Each side of a robot's shoulder has a round opening or a ring of screws that must be covered against oil mist and chips, and look finished.

- Seat: a flat round face, 184 mm across, with four M4 threads on a 169 mm circle at 45° to the arm's upright line.
- On one side, heights from the seat: eight screw heads on an 80 mm circle, with 20 mm washers, stand 12 mm high; sixteen heads, 8.5 mm across and 5 mm high, sit on the 169 mm circle between the threads, the nearest 11.25° away.
- On the other side cables stay just below the seat.
- No load but a knock; it comes off for service.
- 24 a year, the same part on both sides.

At 24 a year a mould can't be paid for, and a turned cap would waste most of a thick disc. Printing in PA12 powder needs no tool and gives the hollow and the screw bosses in one piece; paint closes the surface.

The cap is as wide as its seat, 184 mm, and 16 mm high at the middle. With a 2.5 mm skin, 13.5 mm remain inside at the centre, and the crown falls only 3 mm towards the edge, so the 12 mm heads clear by about 0.5 mm. The rim rises straight for 5 mm before it rounds over, which keeps it off the outer ring of heads.

Four bosses, 13 mm across, fit between those heads. In each, an 8 mm recess sinks the M4 head onto a 6 mm floor, so a cap screw of 12 mm has 6 mm of thread.

The part in build123d (millimetres):

```python
"""Shoulder cap."""

import math
from collections import namedtuple
from build123d import *

CLEAR = {2.5: 2.9, 3: 3.4, 4: 4.5, 5: 5.5, 6: 6.6, 8: 9, 10: 11, 12: 13.5}
POINT = 0.3  # a 118 degree drill point, in diameters
Fork = namedtuple("Fork", "size seat gap ear bore disc disc_t circle m count wall pin pin_bore bearing pilot flange pin_circle pin_m hub liner zero")
FORKS = {  # x of the motor's seat, the ears' inner and outer faces, the output disc, and the trunnion opposite
    "Shoulder": Fork("Large", 52, 68.5, 110, 158, 184, 7, 169, 5, 16, 81, 40, 32, (62, 12), 48, 78, 64, 5, 63, 35, (30, -52)),
    "Elbow": Fork("Medium", 44, 62.5, 87, 110, 134, 6, 122, 5, 8, 74, 30, 23, (42, 7), 36, 60, 48, 4, 57, 30, (31, -31)),
}
COVER_WALL = 2.5
COVER_FLOOR = 6
CAP_H = 16


def ring_of(circle, count, start=0):
    """Points on a bolt circle."""
    return [(circle / 2 * math.cos(math.radians(start + 360 * k / count)), circle / 2 * math.sin(math.radians(start + 360 * k / count))) for k in range(count)]


def spun(profile):
    """The solid that a profile of (radius, z) sweeps about Z."""
    points = [(r, 0, z) for k, (r, z) in enumerate(profile) if (r, z) != profile[k - 1]]
    return Solid.revolve(Face(Wire.make_polygon(points)), 360, Axis.Z)


def turn(profile, place=Location(), mode=Mode.ADD):
    """Revolves a profile of (radius, z) into the part that is being built."""
    add(spun(profile).moved(place), mode=mode)


def ring(bore, outside, z0, z1, place=Location(), mode=Mode.ADD):
    """A ring or, with no bore, a disc."""
    turn([(bore / 2, z0), (outside / 2, z0), (outside / 2, z1), (bore / 2, z1)], place, mode)


def drill(place, spots, d, depth, blind=False):
    """Holes at spots of a place's xy plane, down its z."""
    cutter = spun([(0, -depth - POINT * d * blind), (d / 2, -depth), (d / 2, 0), (0, 0)])
    add([cutter.moved(place * Pos(*spot)) for spot in spots], mode=Mode.SUBTRACT)


CAP_SCREWS = ring_of(FORKS["Shoulder"].circle, 4, 45)

r = FORKS["Shoulder"].disc / 2
with BuildPart() as cap:
    for wall, mode in ((0, Mode.ADD), (COVER_WALL, Mode.SUBTRACT)):
        with BuildSketch(Plane.XZ):
            with BuildLine():
                Polyline((0, CAP_H - wall), (0, 0), (r - wall, 0), (r - wall, 5))
                RadiusArc((r - wall, 5), (r - 8, 13 - wall), wall - 8)
                RadiusArc((r - 8, 13 - wall), (0, CAP_H - wall), -((r - 8) ** 2 + 9) / 6)
            make_face()
        revolve(axis=Axis.Z, mode=mode)
    for spot in CAP_SCREWS:
        ring(0, 13, 0, 11.5, Pos(*spot))
    drill(Pos(0, 0, CAP_H), CAP_SCREWS, 8, CAP_H - COVER_FLOOR)
    drill(Pos(0, 0, COVER_FLOOR), CAP_SCREWS, CLEAR[4], COVER_FLOOR)

result = cap.part
```
